Magnet body for the holding brake inside a robot joint. Distances run from the housing floor it is screwed to, toward the armature. Angles run anticlockwise, seen from the bearing's side.

- Coil: 19.9 × 23.3 × 3.2 mm, 220 turns, 21 ohm, on 48 V for 20 ms, then held at 0.22 A, 1 W. Its leads leave through the floor at 310°, radius 11.6 to 14.4 mm.
- Armature: 18 mm bore, 29.4 mm outside. Closed, its face is at 4.74 mm; it must lift 0.65 mm against 8 N, and let go when the current stops.
- On a 13.2 mm radius, three of each: 2.02 mm armature guide pins from 100°, springs of 2 mm diameter and 3.95 mm closed length from 40°, M1.6 screws from 10°.
- A sealing cup is pressed over the outside, 29.8 mm.
- Behind the floor: a 21 mm bearing bore. The bearing's outer ring, 19.2 mm inside, starts 1 mm in and must be kept there.
- A 16.6 mm sleeve turns through the middle.
- 1,500 a year.

Mild steel S235 carries the flux and turns easily; zinc plating protects it. The coil lies in a 3.3 mm deep ring pocket, with 0.79 mm of steel behind it. At 48 V, 2.3 A × 220 turns drives about 39 µWb across both gaps, which pulls roughly 14 N cold against the 8 N needed. Hot pull is to be tested.

The pole face lies 0.05 mm behind a narrow outer rim. The armature lands on the rim alone, so it doesn't cling when the current stops.

The guide pins are pressed in flush with the back, where the housing floor supports them. The spring pockets are also 3.3 mm deep, which with the 0.65 mm stroke gives the closed length. A slot in the back lets the leads out.

A 20.97 mm spigot enters the bearing bore and ends 0.1 mm short of the bearing. It centres the yoke and shuts the bearing in, so no retaining ring is needed.

The model, in FreeCAD:

```python
"""Brake yoke. Here z = 0 is the pole's rim, and z rises to the housing's floor at 4.09. Its spigot also shuts the upper bearing in. The guide pins are pressed flush with its back, where the housing's floor backs them."""

import FreeCAD as App
import Part
from FreeCAD import Vector

DOWEL_D = 2
M16 = 1.6
EDGE, LEAD_IN = 0.15, 0.3
Z_TEETH = 30.9
Z_DIAPHRAGM = 43.7
WAVE_BEARING_W = 3.5
Z_CAM = Z_TEETH + 0.1
CAM_W = WAVE_BEARING_W + 0.05
Z_CAM_TOP = Z_CAM + CAM_W
SLINGER_T = 0.3
TOOTH_ANGLE = 10
LEAD_ANGLE = TOOTH_ANGLE + 300  # where the brake's leads rise
Z_FLOOR, FLOOR_T = Z_DIAPHRAGM + 0.5, 1
LEAD_SLOT_W = 1.6
UPPER_BEARING, Z_UPPER_BEARING = (15, 21, 4), Z_FLOOR + FLOOR_T  # 6702
WHEEL_T = 0.91
DOG_H = 1.1
CLUTCH_T = 0.5
Z_BRAKE_HUB = Z_CAM_TOP + SLINGER_T
CUP_FLOOR = 0.7
Z_CUP = Z_BRAKE_HUB + 0.25
Z_WHEEL = Z_CUP + CUP_FLOOR + 0.3 + CLUTCH_T
Z_DISC = Z_WHEEL + WHEEL_T
ARMATURE_T = 1.2
STROKE = 0.65
DOG_BITE = 0.35
SEAT_RING_H = DOG_H - DOG_BITE
Z_ARMATURE = Z_DISC + SEAT_RING_H
Z_YOKE = Z_ARMATURE + ARMATURE_T + STROKE
BRAKE_D, BRAKE_BORE = 29.8, 17.2
COIL_ID = 19.8
COIL_OD = 23.4
COIL_DEPTH = 3.3
POLE_RECESS, POLE_RIM_D = 0.05, 28.8  # the armature lands on a narrow rim, and doesn't cling when the coil is off
GUIDE_R = 13.2
GUIDE_N = 3
GUIDE_ANGLE, YOKE_SCREW_ANGLE, SPRING_ANGLE = LEAD_ANGLE + 30, LEAD_ANGLE + 60, LEAD_ANGLE + 90
YOKE_SCREW_R = GUIDE_R
SPRING_POCKET_D = 2.2
SPRING_POCKET = 3.3


def corner(d, z, c=0):
    """A corner of a turned outline: diameter, level, and its chamfer."""
    return d, z, c


def half_section(corners, base=0):
    """The face of a turned outline, with the level `base` as the piece's z = 0."""
    corners = [corner(*c) for c in corners]
    vertices = [Vector(d / 2, 0, z - base) for d, z, _ in corners]
    points = []
    for i, (_, _, c) in enumerate(corners):
        p = vertices[i]
        if c:
            for q in (vertices[i - 1], vertices[(i + 1) % len(vertices)]):
                points.append(p + (q - p).normalize() * c)
        else:
            points.append(p)
    return Part.Face(Part.makePolygon(points + points[:1]))


def polar(shape, n, angle):
    """n copies of a shape, evenly round the z axis from the start angle."""
    return [shape.rotated(Vector(0, 0, 0), Vector(0, 0, 1), angle + i * 360 / n) for i in range(n)]


Z_YOKE_TOP = Z_UPPER_BEARING - 0.1
YOKE = [(BRAKE_BORE, Z_YOKE + POLE_RECESS), (POLE_RIM_D, Z_YOKE + POLE_RECESS), (POLE_RIM_D, Z_YOKE), (BRAKE_D, Z_YOKE, EDGE),
        (BRAKE_D, Z_FLOOR, EDGE), (UPPER_BEARING[1] - 0.03, Z_FLOOR), (UPPER_BEARING[1] - 0.03, Z_YOKE_TOP, 0.2),
        (UPPER_BEARING[1] - 1.6, Z_YOKE_TOP), (UPPER_BEARING[1] - 1.6, Z_FLOOR + 0.4), (BRAKE_BORE, Z_FLOOR + 0.4)]
YOKE_SLOT, YOKE_SLOT_DEPTH = (11.5, GUIDE_R), 1.2

yoke = half_section(YOKE, Z_YOKE).revolve(Vector(0, 0, 0), Vector(0, 0, 1), 360)
back = Z_FLOOR - Z_YOKE

coil = Part.makeCylinder(COIL_OD / 2, COIL_DEPTH).cut(Part.makeCylinder(COIL_ID / 2, COIL_DEPTH))
yoke = yoke.cut(coil)

guide = Part.makeCylinder(DOWEL_D / 2, back + 2, Vector(GUIDE_R, 0, -1))
lead_in = Part.makeCone(DOWEL_D / 2, DOWEL_D / 2 + LEAD_IN, LEAD_IN, Vector(GUIDE_R, 0, back - LEAD_IN))
yoke = yoke.cut(polar(guide, GUIDE_N, GUIDE_ANGLE))
yoke = yoke.cut(polar(lead_in, GUIDE_N, GUIDE_ANGLE))

screw = Part.makeCylinder(M16 / 2, back + 2, Vector(YOKE_SCREW_R, 0, -1))
yoke = yoke.cut(polar(screw, GUIDE_N, YOKE_SCREW_ANGLE))

spring = Part.makeCylinder(SPRING_POCKET_D / 2, SPRING_POCKET, Vector(GUIDE_R, 0, 0))
yoke = yoke.cut(polar(spring, GUIDE_N, SPRING_ANGLE))

# way out for the coil's leads
x0, x1 = YOKE_SLOT
r = LEAD_SLOT_W / 2
slot = Part.Wire([
    Part.LineSegment(Vector(x0, -r, back), Vector(x1, -r, back)).toShape(),
    Part.Arc(Vector(x1, -r, back), Vector(x1 + r, 0, back), Vector(x1, r, back)).toShape(),
    Part.LineSegment(Vector(x1, r, back), Vector(x0, r, back)).toShape(),
    Part.Arc(Vector(x0, r, back), Vector(x0 - r, 0, back), Vector(x0, -r, back)).toShape(),
])
slot = Part.Face(slot).extrude(Vector(0, 0, -YOKE_SLOT_DEPTH))
yoke = yoke.cut(polar(slot, 1, LEAD_ANGLE))

result = yoke.removeSplitter()
Part.show(result)
```
